- Holds a removable chip strainer down over the drain of an oil sump.
- Datum: the sump floor's flat valley, z = 0, at the post's own axis.
- The strainer is an upturned tray of 1.5 mm sheet, 120 x 160 mm and 28 high outside. Its rim must rest on the floor, or chips pass under it. A 9 mm hole in its top lies on the axis.
- An M8 wing nut, 10.4 high, holds it. It is turned by hand, with about 2 N m, each time the strainer is cleaned.
- The drain hole, 40 mm across, has its centre 40 mm from the axis.
- Surroundings: cutting oil, coolant and chips.
- One per collector, 80 a year.

The strainer must come off by hand and go back with its rim on the floor. The post's shoulder therefore stands 26.5 mm high, which is the strainer's inside height. The wing nut clamps the sheet on this shoulder and can't bow it downward.

I turn the post from 20 mm bright S235 bar, which welds to the sump floor. At 20 mm across it gives the sheet a seat round the 9 mm hole, and still stands 10 mm clear of the drain's edge.

The M8 stud is 16 mm long. Above the sheet 14.5 mm remain, so the 10.4 mm nut is filled. A relief 6 mm across and 2.5 wide lets the thread run out at the shoulder; otherwise the nut could jam before it gripped 1.5 mm sheet. Hand torque pulls with 2,000 / (0.2 x 8) = 1,250 N, or 44 N/mm² in the relief.

The post is painted with the sump, with its thread masked.

The part in OpenSCAD (millimetres):

```openscad
// Strainer post.

$fn = 96;

M8 = 8;
CHAMFER = 1;
// turned posts for wing nuts
PILLAR_D = 20;
PILLAR_STUD = 16;
RELIEF_D = 6;
RELIEF_W = 2.5;
STRAINER = [120, 160, 28];
STRAINER_T = 1.5;
STRAINER_POST_H = STRAINER[2] - STRAINER_T;

height = STRAINER_POST_H;
top = height + PILLAR_STUD;

module post() {
    rotate_extrude()
        polygon([
            [0, 0],
            [PILLAR_D / 2, 0],
            [PILLAR_D / 2, height],
            [RELIEF_D / 2, height],
            [RELIEF_D / 2, height + RELIEF_W],
            [M8 / 2, height + RELIEF_W],
            [M8 / 2, top - CHAMFER],
            [M8 / 2 - CHAMFER, top],
            [0, top]
        ]);
}

post();
```
